This link carries a servo's motion to a control flap under the wing of a small RC aircraft. At the servo it works in a 1.3 mm hole through an arm 1.2 mm thick; 90 mm away a connector on the flap's horn, with its barrel 4 mm across and cross-bored 1.5 mm, clamps it by a screw, with the bore's centre 2.35 mm to one side of the arm's middle plane. The arm runs in a hood with 8.1 mm of inside width, centred on it. A stalled servo pushes or pulls with up to 10 N, and the trim needs a few millimetres of adjustment at the connector. Wet grass is normal; 40,000 a year.

The two holes call for a round link of about 1.2 mm, and wet grass for stainless steel, so it is one length of 304 wire with no end fittings.

Pushing is the hard case. Over 90 mm the wire buckles at π² × 193,000 × 0.102 / 90² = 24 N, against 10 N from a stalled servo.

At the servo a Z-bend holds the wire in the arm without a clip. Its cross leg has 1.4 mm of straight wire between two 1.5 mm bends, just enough for the 1.2 mm arm, and a 4 mm hook behind stops it from slipping out. The long leg runs 2.2 mm to the side of the arm's plane, so it lies on the floor of the connector's bore under the screw. The whole bend is 5.6 mm wide and clears the hood.

The wire runs 4 mm past the barrel for trimming. Both ends are chamfered 0.3 mm so that they thread easily into the holes.

The model, in FreeCAD:

```python
"""Pushrod. From the hook behind the servo's arm, whose hole is at x = 0 and whose middle plane is y = 0, to beyond the connector."""

import math

import FreeCAD as App
import Part
from FreeCAD import Vector

ROD_L, ROD_D, ROD_JOG, ROD_BEND, ROD_HOOK, ROD_SPARE, ROD_CHAMFER = 90, 1.2, 2.2, 1.5, 4, 6, 0.3

start = Vector(-ROD_HOOK, -ROD_JOG, 0)
end = Vector(ROD_L + ROD_SPARE, ROD_JOG, 0)

# Each bend runs from a to b, by way of its middle m
m = ROD_BEND * (1 - math.sqrt(0.5))
a1, m1, b1 = Vector(-ROD_BEND, -ROD_JOG, 0), Vector(-m, -ROD_JOG + m, 0), Vector(0, -ROD_JOG + ROD_BEND, 0)
a2, m2, b2 = Vector(0, ROD_JOG - ROD_BEND, 0), Vector(m, ROD_JOG - m, 0), Vector(ROD_BEND, ROD_JOG, 0)

path = Part.Wire([
    Part.makeLine(start, a1),
    Part.Arc(a1, m1, b1).toShape(),
    Part.makeLine(b1, a2),
    Part.Arc(a2, m2, b2).toShape(),
    Part.makeLine(b2, end),
])
profile = Part.Wire([Part.makeCircle(ROD_D / 2, start, Vector(1, 0, 0))])
rod = path.makePipeShell([profile], True, False)

end_edges = [e for e in rod.Edges if min(abs(e.CenterOfMass.x - start.x), abs(e.CenterOfMass.x - end.x)) < 0.001]
rod = rod.makeChamfer(ROD_CHAMFER, end_edges)

result = rod
Part.show(result)
```
